We need a lid for the two round service openings at the shoulder of a small industrial robot. Behind them lie the joint's screws and the cable bundle, and fitters open them now and then.

Take the opening's axis and its seat face as datum. The opening is 70 mm across. The seat lies in a round recess, 89.5 mm across and 2 mm deep. It has four M4 threads, 6 mm deep, evenly spaced on a 78 mm circle. A rubber gasket, 67 mm inside and 89 mm outside, lies on the seat and is squeezed from 1 to 0.8 mm. Nothing behind the opening stands above the seat.

The lid sees coolant and chips, and must stay tight under 1 m of water. That is 10 kPa, or 38 N over the opening. We build 2,000 robots a year, so 4,000 lids.

Water is a small load. The gasket pushes harder: rubber with a modulus of about 4 MPa, squeezed by a fifth, gives at least 0.8 MPa, or 1.7 kN over the 2,170 mm² between lid and seat. That is 430 N a screw, which an M4 holds with ease. What matters is a flat ring that presses evenly on the gasket. At 4,000 a year a pressure die casting in A380 gives that ring, the screw holes and the head pockets in one shot. Turning and drilling each lid from bar would cost more metal and time.

The lid is 88 mm across, which leaves 0.75 mm all round in the recess. It is 4 mm thick at the rim and hollowed by 1.5 mm behind, so the middle is 2.5 mm. There 10 kPa gives 1.24 × 0.01 × 33.4² / 2.5² = 2.2 MPa, which is negligible. The hollow is 67 mm wide at the joint face and leaves a ring over 10 mm wide. The seat begins at 70 mm, so 9 mm of the ring seals, and only 1.7 mm between a screw hole and the opening. Midway between two screws, 61 mm apart, the gasket's push of 0.8 × 9 = 7.2 N/mm bows the ring by about 7.2 × 61⁴ / (384 × 71,000 × 57) = 0.06 mm, which would leave two thirds of the squeeze. But 0.8 MPa is the least push: friction keeps so thin and wide a gasket from spreading freely, so it may push several times harder and bow the ring further. Whether the lid stays tight there is still open, and a first one must be tried under 1 m of water.

Four pockets, 8.2 mm across, take the heads of M4 button screws on 2.5 mm of metal. The holes taper slightly so that the core pins draw. The outer edge is rounded by 1 mm.

The model, in build123d:

```python
"""Shoulder cap. z = 0 is its joint face, 0.8 mm outside the seat face once the gasket is squeezed; z points outward."""

import math
from functools import cache
from build123d import *

COVER_DRAFT = 3
COVER_WALL = 2.5
CLEAR = {2: 2.4, 3: 3.4, 4: 4.5, 5: 5.5, 6: 6.6, 8: 9, 10: 11}
CAP_D = 88
CAP_T = 4
CAP_PCD = 78
CAP_OPENING = 70
SUB = Mode.SUBTRACT
Z = Vector(0, 0, 1)


def turned(profile, at=(0, 0, 0), way=Z):
    """A profile (radius, height) revolved about way."""
    plane = Plane(at, z_dir=way)
    wire = Wire.make_polygon([plane.from_local_coords((r, 0, h)) for r, h in profile])
    return Solid.revolve(Face(wire), 360, Axis(at, way))


def rod(d, start, end, at=(0, 0, 0), way=Z, end_d=None):
    return turned([(0, start), (d / 2, start), ((end_d or d) / 2, end), (0, end)], at, way)


def circle_of(pcd, count, start=None):
    """Evenly spaced points (x, y), the first at the angle start, or half a step off the x axis if none is given."""
    first = 180 / count if start is None else start
    return [(pcd / 2 * math.cos(a := math.radians(first + 360 * k / count)), pcd / 2 * math.sin(a)) for k in range(count)]


def posts(points, d, z0, z1):
    """Cones that widen toward z1 by the draft."""
    return [rod(d, z0, z1, (x, y, 0), end_d=d + 2 * abs(z1 - z0) * math.tan(math.radians(COVER_DRAFT))) for x, y in points]


def cored_holes(points, top):
    """The pins that form the M4 screw holes."""
    return [rod(CLEAR[4] + 0.06 * (top + 1), -1, top, (x, y, 0), end_d=CLEAR[4]) for x, y in points]


def round_top(part, r):
    top = [f for f in part.faces() if f.normal_at().Z > 0.5]
    fillet([e for f in top for e in f.edges() if sum(e.is_same(g) for other in top for g in other.edges()) == 1], r)


def cast_cover(forms):
    with BuildPart() as cover:
        add(forms[0])
        add(forms[1], mode=SUB)
    return cover.part


CAP_SCREWS, CAP_SCREW_SEAT = circle_of(CAP_PCD, 4, 0), 2.5


@cache
def shoulder_cap_forms():
    with BuildPart() as outside:
        add(rod(CAP_D, 0, CAP_T, end_d=CAP_D - 0.4))
        round_top(outside, 1)
        add(posts(CAP_SCREWS, 8.2, CAP_SCREW_SEAT, CAP_T + 1), mode=SUB)
    with BuildPart() as inside:
        add([rod(CAP_OPENING - 2, -1, CAP_T - COVER_WALL, end_d=CAP_OPENING - 5), *cored_holes(CAP_SCREWS, CAP_SCREW_SEAT)])
    return [outside.part, inside.part]


@cache
def make_shoulder_cap():
    return cast_cover(shoulder_cap_forms())


result = make_shoulder_cap()
```
